In a power unit's case, the fan is narrower than the space it stands in, and air can run back past its right side to the front. Please block that path.

Looking from the front, with the case's centre line as datum: the fan's side is 20 mm to the right, the case wall's inner face 35.75 mm. Floor and top are 38 mm apart inside, with a 1 mm radius where the top meets the wall. The fan's rear flange is 5.5 mm deep, and its flat edge is free for attachment; the walls must stay bare because the fan goes in together with the front panel. The fan builds up at most 900 Pa. Air is up to 45 °C, and the material must not spread fire. One per unit, 100,000 a year.

Sheet-metal sizes scatter, so a rigid plate would leave gaps or jam. Closed-cell polyurethane foam of UL 94 V0 grade gives way instead, and closed cells don't let the air through.

The gap is 15.75 x 38 mm. The blank is 16.15 x 38.8 mm, so it is squeezed by 0.4 mm against wall, floor and top. All its corners have a 1.4 mm radius, which is the case's upper one plus the same squeeze. It slides in with the fan and needs nothing on the walls.

At 5 mm thick it lies within the flange's 5.5 mm edge, where transfer tape holds it. The load is small: 900 Pa on about 600 mm² is 0.5 N. A plain outline without holes suits a steel-rule die, which costs little and cuts foam cleanly.

The model, in OpenSCAD:

```openscad
// Right fan blank.

$fn = 96;

W = 73.5;
H = 40;
T = 1;  // sheet
R = 1;  // inside bend radius
IN = W / 2 - T;
FAN = 40;
BLANK_T = 5;  // foam between the fan's rear flange and the case keeps the air from running back
BLANK_PRESS = 0.4;
side = 1;

width = IN + BLANK_PRESS - FAN / 2;

module rounded_rect(size, r) {
    offset(r = r)
        offset(delta = -r)
            square(size, center = true);
}

module blank() {
    translate([side * (FAN + width) / 2, 0, H / 2])
        rotate([90, 0, 0])
            linear_extrude(height = BLANK_T)
                rounded_rect([width, H - 2 * (T - BLANK_PRESS)], R + BLANK_PRESS);
}

blank();
```
